A hand-cranked M20 screw sets the cutting depth of a pipe milling machine. It turns in a housing that hangs on a pivot pin beside it. Design the housing's body; 150 a year.

Put the datum on the screw's axis, level with the pin, with plus toward the nut. The pin is 33 mm to the side. A 20 mm thick steel lug carries it and will be welded along the body from -11 to 31, 22 mm from the axis. The screw runs in two bushes, 24 mm outside and 15 long. Bronze washers, 32 mm across and 2 thick, take its thrust at -12 and at 22. Beyond the second one the screw has a 32 mm collar up to 30, and at full depth the nut's 32 mm tube comes up to 32.

The load is 2.5 kN along the line through the pin, either way. There is swarf and coolant about.

Because the pin is 33 mm beside the screw, 2.5 kN also tips the screw with 82 N m. I set the two bushes at the ends of a 34 mm web, 19 mm apart between centres. Each then carries 4.3 kN, or 14 MPa on its bore.

The web's end faces, at -12 and 22, take the thrust washers. Beyond them the bore opens to 34 mm, which clears the 32 mm washers, collar and nut tube. On the nut's side this sleeve runs on to 48, so at full depth it covers the end of the tube by 16 mm and keeps swarf off the collar. On the crank's side 6 mm shelters the other washer.

The outside is a plain 44 mm, so the lug meets it at 22 mm from the axis. S235 welds without trouble. I turn and bore the body from both ends and ream the 24 mm seat after welding, since the heat will pull it. Then it is painted.

CAD program (build123d, mm):

```python
"""Depth housing."""

from build123d import *

def steps(z, *rows):
    """One side of a turned piece, from z on: (diameter, to z), or (diameter, diameter, to z) for a taper."""
    points = []
    for *d, end in rows:
        points += [p for p in ((d[0] / 2, z), (d[-1] / 2, end)) if p not in points]
        z = end
    return points


def profile(outside, inside=None, edge=0.5):
    """The half section (r, z) of a turned piece, with its square outer edges chamfered."""
    ring = outside + (inside or [(0, outside[0][1]), (0, outside[-1][1])])[::-1]
    points = []
    for k, p in enumerate(ring):
        before, after = ring[k - 1], ring[(k + 1) % len(ring)]
        a, b = Vector(*before) - Vector(*p), Vector(*after) - Vector(*p)
        square = p[0] > 0 and abs(a.dot(b)) < 1e-6 and b.cross(a).Z > 0
        if square and edge and min(a.length, b.length) > 2.2 * edge:
            points += [(round(p[0] + v.X * edge, 4), round(p[1] + v.Y * edge, 4)) for v in (a.normalized(), b.normalized())]
        else:
            points.append(p)
    return points


def half_section(points):
    return Face(Wire.make_polygon([(r, 0, z) for r, z in points]))


DEPTH_HOUSING_D, DEPTH_HOUSING_Z, DEPTH_WEB, DEPTH_RECESS = 44, (-18, 48), (-12, 22), 34
DEPTH_BUSH = (24, 15)
DEPTH_HOUSING = profile(steps(DEPTH_HOUSING_Z[0], (DEPTH_HOUSING_D, DEPTH_HOUSING_Z[1])), steps(DEPTH_HOUSING_Z[0], (DEPTH_RECESS, DEPTH_WEB[0]), (DEPTH_BUSH[0], DEPTH_WEB[1]), (DEPTH_RECESS, DEPTH_HOUSING_Z[1])))
points = DEPTH_HOUSING

with BuildPart() as piece:
    revolve(half_section(points), Axis.Z)

result = piece.part
```
